Design the terminal that joins an installer's cable to a flat copper bar in a 200 A switch. Cables run from AWG6 to 250 kcmil, copper or aluminium, parallel to the bar, and are clamped from the front with a hexagon key. The bar is 24 mm wide. Take the M6 nut under its face as datum. Two M4 screw tips stand 3.6 mm proud of the bar at 7.5 mm to either side and 6.5 mm toward the bar's inner end; you may use them. Barriers leave 27 mm of width. The cable hangs on the terminal with 150 N, and tightening the clamp tries to twist it on the bar. Four go in each switch, so we need 12,000 a year.

A block 22 mm square and 28 mm high is sawn from 6061 bar, drilled and tapped. It is drawn bare, and must be tinned to suit both cable metals. The 15 mm bore takes 250 kcmil and leaves 3.5 mm of wall at each side. An M14 clamp screw nearly spans the bore, so thin strands stay under it. It must have an oval point, 4.1 mm high, which all but reaches the bore's floor: the thread ends 4.2 mm above that floor, and a flat point stopped there would barely pinch AWG6, which is 4.7 mm across.

There is no room for a fixing flange between the barriers, so the lug is bolted down from within, through the clamp screw's own hole. An 11 mm recess ends 2 mm above the base. With a 0.7 mm washer and a 3.3 mm button head, the M6 bolt finishes 6 mm up, level with the floor of the bore, and the cable lies flat over it. Two pits, 4.3 mm wide and 4.2 mm deep, drop over the screw tips and take the tightening torque.

The model, in FreeCAD:

```python
"""Cable lug. Screwed to its bar from within, through the hole of the set screw."""

import FreeCAD as App
import Part
from FreeCAD import Vector

CABLE_BORE = 15
LUG_SCREW_D = 14
LUG_THREAD_PAST = 3.3
LUG_SCREW_SINK = 16
BAR_FIX = [(-7.5, -6.5), (7.5, -6.5)]  # from each lug's middle, y outward; the screws' tips keep the lug from turning
LUG_W, LUG_H, LUG_BORE_Z, LUG_SEAT, LUG_SEAT_D, LUG_HOLE, LUG_PIT_D, LUG_PIT = 22, 28, 13.5, 2, 11, 6.4, 4.3, 4.2
TAP_DRILL, TAP_LEAD = {3: 2.5, 4: 3.3, 5: 4.2, 8: 6.8, 14: 12}, 2


def disc(d, z0, z1, x=0, y=0):
    """An upright cylinder of diameter d from z0 up to z1."""
    return Part.makeCylinder(d / 2, z1 - z0, Vector(x, y, z0))


def lug_screw_holes(top, bore_z):
    thread_end = bore_z - LUG_THREAD_PAST
    sink = (LUG_SCREW_SINK - LUG_SCREW_D) / 2
    return [
        disc(TAP_DRILL[LUG_SCREW_D], thread_end - TAP_LEAD, top),
        disc(LUG_SCREW_D, thread_end, top),
        Part.makeCone(LUG_SCREW_D / 2, LUG_SCREW_SINK / 2, sink, Vector(0, 0, top - sink)),
    ]


lug = Part.makeBox(LUG_W, LUG_W, LUG_H, Vector(-LUG_W / 2, -LUG_W / 2, 0))

pockets = [Part.makeCylinder(CABLE_BORE / 2, 2 * LUG_W, Vector(0, -LUG_W, LUG_BORE_Z), Vector(0, 1, 0))]
pockets += lug_screw_holes(LUG_H, LUG_BORE_Z)
pockets.append(disc(LUG_SEAT_D, LUG_SEAT, LUG_BORE_Z))
pockets.append(disc(LUG_HOLE, 0, LUG_SEAT))
pockets += [disc(LUG_PIT_D, 0, LUG_PIT, x, y) for x, y in BAR_FIX]

for pocket in pockets:
    lug = lug.cut(pocket)

result = lug.removeSplitter()
Part.show(result)
```
